The driven axle of a toy truck carries two wheels and an overload clutch. Positions are along the axle from the truck's middle.

- Plastic wheel hubs with 5.3 mm bores press on from both ends, covering 59 to 88 mm each side. The tread's middle is at 86.
- Bushes with 6.25 mm bores lie at 22.5 to 28.5 and 52.5 to 58.5 on both sides.
- A clutch hub from −21 to −4.5 must turn with the axle. Its bore narrows from 6.4 mm at the inner end to 6.05 mm at −21. It is fitted from the negative end.
- A gear with a 6.2 mm bore and a pitch radius of 21.6 mm turns freely between −4 and 6, and is fitted from the positive end.
- A spring pushes hub and gear apart with up to 39 N; both need a stop at their outer ends.
- Each wheel carries up to 50 N. Torque is up to 1 N m.
- Grease inside, dry sand outside.
- 100,000 a year.

Every part but the clips slides on from an end, so the diameters must step down outward. The shank is 6 mm and the wheel ends only 5.5 mm over their knurls, so bushes, gear and clutch hub pass over them without scraping. The clutch hub's own knurl is raised to 6.4 mm, from −20 to −11, where the narrowing bore tightens on it.

Two grooves, 5 mm across and 0.75 mm wide, start at the gear's outer end and end at the hub's back. They take standard retaining clips, which hold the 39 N.

The axle is cut from C10C wire, 176 mm long, and its ends are reduced. Knurls and grooves are rolled, and zinc plating keeps off rust.

Bending is worst at the groove beside the gear, if the outer bushes alone carry the axle. The wheels give 50 N × 30.5 mm = 1525 N mm. At 1 N m the gear's teeth push with 46 N, and in reverse this adds about 23 N × 49.5 mm = 1140 N mm. On a 5 mm section that makes about 217 MPa, or 228 MPa with the torque's shear of 41 MPa. Cold-drawn steel of this grade yields at about 300 MPa, so the axle bears a single peak, with about a quarter in hand.

It does not bear full load for long. The axle turns, so the bending reverses at every turn, and the groove's sharp corners about double it, to some 430 MPa. Drawn C10C lasts only below about 200 MPa, so the axle as drawn can crack at the groove. The steel must change to one that is hardened and tempered after rolling, to a strength of about 1000 MPa, such as 41Cr4. That lasts to about 500 MPa where smooth. As the doubling is an estimate, axles of the new steel must also be run under full load before release.

The model, in CadQuery:

```python
"""Front axle."""

import cadquery as cq

AXLE_D = 6
AXLE_L = 176
AXLE_GRIP = 28
WHEEL_KNURL_D, HUB_KNURL_D = 5.5, 6.4  # over the crests: every bore passes clear over the wheels' knurls
AXLE_END = [(AXLE_D / 2, AXLE_L / 2 - AXLE_GRIP - 1.5), (WHEEL_KNURL_D / 2, AXLE_L / 2 - AXLE_GRIP - 1), (WHEEL_KNURL_D / 2, AXLE_L / 2 - 0.5), (WHEEL_KNURL_D / 2 - 0.5, AXLE_L / 2), (0, AXLE_L / 2)]
AXLE_START = [(r, -z) for r, z in reversed(AXLE_END)]
OUTPUT_AT = -4
CLIP_AT = 6
CLIP_GROOVE = (5, 0.75)
RING_W = 3.5
HUB_GRIP = 10
HUB_FLANGE = 2
CLUTCH_SPRING = {"wire": 1.6, "outer": 20.4, "active_coils": 3, "free_length": 22, "fitted_length": 11.5}
HUB_SEAT = OUTPUT_AT - RING_W - CLUTCH_SPRING["fitted_length"]
HUB_BACK = HUB_SEAT - HUB_FLANGE
HUB_KNURL = (HUB_BACK + 1, HUB_BACK + HUB_GRIP)
FRONT_AXLE = AXLE_START + [(AXLE_D / 2, HUB_KNURL[0] - 0.5), *[(HUB_KNURL_D / 2, z) for z in HUB_KNURL], (AXLE_D / 2, HUB_KNURL[1] + 0.5)] + AXLE_END
GROOVES = [(CLIP_AT, CLIP_AT + CLIP_GROOVE[1]), (HUB_BACK - CLIP_GROOVE[1], HUB_BACK)]  # the clips take the spring's thrust at both ends


def turned(points):
    """Revolves a profile of (radius, height) about z."""
    return cq.Workplane("XZ").polyline(points).close().revolve(360, (0, 0, 0), (0, 1, 0))


# both ends are reduced and knurled; a raised knurl holds the clutch hub, and two grooves take DIN 6799 clips (knurls are drawn plain, at their crests)
axle = turned(FRONT_AXLE)
for bottom, top in GROOVES:
    groove = cq.Workplane("XY", origin=(0, 0, bottom)).circle(AXLE_D).circle(CLIP_GROOVE[0] / 2).extrude(top - bottom)
    axle = axle.cut(groove)

result = axle
```
